A hydraulic grab hangs from an excavator's rotator. This part is the face that the rotator bolts to, in the top of the grab's welded steel frame. All positions are from the rotator's axis.

- Rotator: six M16 screws from above on a 173 mm circle.
- Two hose ends are screwed to the rotator's ports first and go down through the middle with it. The ports lie 10 and 47 mm from the axis, and the nuts are 22 mm across flats.
- Frame: the part is let into a level top plate, 20 mm thick and 266 x 218 mm, whose upper edges are rounded to 12 mm radius. It may not hang below that plate.
- Load: 3,000 kg of timber and a 250 kg grab.
- The finished seat must be flat, and paint on the frame must not hold the rotator off.
- Outdoor use; 150 a year.

The outer nut decides the hole: 47 mm plus 12.7 mm to its corners is just under 60, so the centre is bored to 120 mm.

The outline is a 240 mm circle with two flats 192 mm apart. A full circle would break out of the 218 mm plate. As drawn, the edge lies at 120 and 96 mm, just inside the level area that the rounded edges leave, at 121 and 97.

It is plasma cut from S355, which welds easily to the frame. An 8 mm bevel round the underside makes the weld groove. Facing, boring and tapping wait until the frame is welded, since the heat would pull a finished face out of flat. The finished thickness is 21 mm, so the face stands 1 mm above the plate and its paint, and stays bare.

The hanging weight is 32 kN, or 5.3 kN a screw in a straight pull, on 21 mm of thread.

The part in build123d (millimetres):

```python
"""Rotator flange."""

from build123d import *

TOP_T = 20
FLANGE_PROUD = 1                        # the rotator's face stands clear of the paint
FLANGE_D, FLANGE_FLATS, FLANGE_T, FLANGE_HOLE = 240, 192, TOP_T + FLANGE_PROUD, 120
FLANGE_BEVEL = 8                        # weld groove round its underside
BOLT_CIRCLE, BOLT_D, BOLTS = 173, 16, 6


def flange_outline(gap):
    with BuildSketch() as shape:
        Circle(FLANGE_D / 2 + gap)
        Rectangle(2 * FLANGE_D, FLANGE_FLATS + 2 * gap, mode=Mode.INTERSECT)
    return shape.sketch


with BuildPart() as piece:
    with BuildSketch():
        add(flange_outline(0))
        Circle(FLANGE_HOLE / 2, mode=Mode.SUBTRACT)
        with PolarLocations(BOLT_CIRCLE / 2, BOLTS):
            Circle(BOLT_D / 2, mode=Mode.SUBTRACT)
    extrude(amount=FLANGE_T / 2, both=True)
    chamfer(piece.faces().sort_by(Axis.Z)[0].outer_wire().edges(), FLANGE_BEVEL)

result = piece.part
```
